At each end of a rope-climbing robot a post holds a sliding feeler rod beside the rope, and the lower one also takes the winch line that recovers a dead robot. With x outward from the rope's axis and y along it from the robot's middle, the post stands on an end plate at y = 45 mm with M4 screws at x = 58.5 and 68.5; the rod's 8 mm bush and guide seat at x = 37 with their flanges on faces at y = 174 and 189, a microswitch takes M2 screws at (44.25, 183.5) and (53.75, 183.5), and an M8 eye with a 20 mm collar goes in sideways at (66, 179). The line pulls 500 N along y, 18 mm off the post's side, and the feeler's spring pushes with 120 N. A motor swings behind the post, so nothing may pass x = 64 between y = 116 and 145; yearly need, 120, outdoors.

The winch line governs. Its pull lies to one side, so it bends the post sideways as well as stretching it. I mill the post from 12 mm plate in 6061-T6, which puts the line 24 mm from the mid-plane. The shaft is 9 mm wide, from x = 54 to 63, to stay clear of the motor. Sideways bending gives 56 MPa, the 7.5 mm offset in x another 23 MPa and the direct pull 5 MPa: 84 MPa together, under a third of yield.

Below the motor the post widens to a 19 mm foot, which spreads the two M4 threads, 9 mm deep.

The head is a 15 mm deep block. One 8 mm bore goes right through it, so bush and guide line up by themselves. It reaches out to x = 76, in line with the edge of the eye's collar. Inner corners have 5.5 mm radii for an ordinary cutter. The M2 holes are blind.

The part in build123d (millimetres):

```python
"""Bumper post."""

from build123d import *

FRAME_Z = 39
PLATE_T = 6
TAP_DEPTH = 9
BUSH_D = 8
BRACKET_INNER_R = 5.5
POST_T = 12
POST_Y = (54, 63)
POST_FOOT = 73
POST_SCREWS = (58.5, 68.5)
POST_WAIST = 116  # from this height a motor's tail swings in behind the post
FEELER_Y = 37
FEELER_GUIDE = (174, 189)
FEELER_NOSE = 6.5
BUSH_FLANGE = 1
COLLAR_TOP = FEELER_GUIDE[0] - BUSH_FLANGE
EYE_AT, EYE_THREAD, EYE_COLLAR_D = (66, 179), 8, 20  # DIN 580 eye on the lower post: a winch line hangs from it below all motors and leads
BUMPER_PITCH = 9.5
BUMPER_TAP_DEPTH = 7
BUMPER_LEVER = (12, 10.5)  # the lever's tip, which the feeler's collar holds 2 mm in; it lets go as the feeler starts to move
BUMPER_AT = (FEELER_Y + BUMPER_LEVER[0], COLLAR_TOP + BUMPER_LEVER[1])
DOWN = (Align.CENTER, Align.CENTER, Align.MAX)
CUT = Mode.SUBTRACT
LEAD_IN = 0.3


def facing(point, direction):
    """A place at point whose z looks along direction."""
    return Plane(point, z_dir=direction).location


def at_corners(sketch, *points):
    return [sketch.vertices().sort_by_distance((*point, 0))[0] for point in points]


def turned(*profile):
    """A solid of revolution about z from its (radius, z) outline."""
    with BuildPart(mode=Mode.PRIVATE) as piece:
        with BuildSketch(Plane.XZ):
            Polygon(*profile, align=None)
        revolve(axis=Axis.Z)
    return piece.part


def lead_in(d):
    """The chamfer at the mouth of a bore that lies below z = 0."""
    return turned((0, 0), (d / 2 + LEAD_IN, 0), (d / 2 - LEAD_IN, -2 * LEAD_IN), (0, -2 * LEAD_IN))


PLATE_OUT = FRAME_Z + PLATE_T


def blind_thread(d, depth):
    """A tapped hole below z = 0, with the drill's run-on."""
    core = {2: 1.6, 3: 2.5, 4: 3.3, 5: 4.2}[d] / 2
    return turned((0, 0), (d / 2, 0), (d / 2, -depth), (core, -depth), (core, -depth - 1.5), (0, -depth - 1.5 - 0.36 * core))


BUMPER_HOLES = [(BUMPER_AT[0] + side * BUMPER_PITCH / 2, BUMPER_AT[1]) for side in (-1, 1)]
GUIDE_ENDS = [facing((FEELER_Y, z, 0), (0, side, 0)) for z, side in zip(FEELER_GUIDE, (-1, 1))]


def post_outline(head, hollows):
    """A post's foot and shaft, with the given head; x outward from the rope, y along it."""
    waist = (POST_Y[1], POST_WAIST)
    with BuildSketch(mode=Mode.PRIVATE) as outline:
        Polygon((POST_Y[0], PLATE_OUT), (POST_FOOT, PLATE_OUT), (POST_FOOT, PLATE_OUT + 14), waist, *head, align=None)
        fillet(at_corners(outline, waist, *hollows), BRACKET_INNER_R)
    return outline.sketch


def post_taps():
    return [facing((y, PLATE_OUT, 0), (0, -1, 0)) for y in POST_SCREWS]


def bumper_post_outline():
    (low, high), nose, back = FEELER_GUIDE, FEELER_Y - FEELER_NOSE, EYE_AT[0] + EYE_COLLAR_D / 2
    roots = [(POST_Y[1], low - back + POST_Y[1]), (POST_Y[0], low)]
    return post_outline([roots[0], (back, low), (back, high - 5), (back - 5, high), (nose, high), (nose, low), roots[1]], roots)


outline = bumper_post_outline()
with BuildPart() as post:
    extrude(outline, POST_T / 2, both=True)
    with Locations(*GUIDE_ENDS):  # seat of the feeler's bush and guide
        Cylinder(BUSH_D / 2, FEELER_GUIDE[1] - FEELER_GUIDE[0], align=DOWN, mode=CUT)
        add(lead_in(BUSH_D), mode=CUT)
    with Locations(*[(*at, POST_T / 2) for at in BUMPER_HOLES]):
        add(blind_thread(2, BUMPER_TAP_DEPTH), mode=CUT)
    with Locations(EYE_AT):
        Hole(EYE_THREAD / 2)
    with Locations(*post_taps()):
        add(blind_thread(4, TAP_DEPTH), mode=CUT)

result = post.part
```
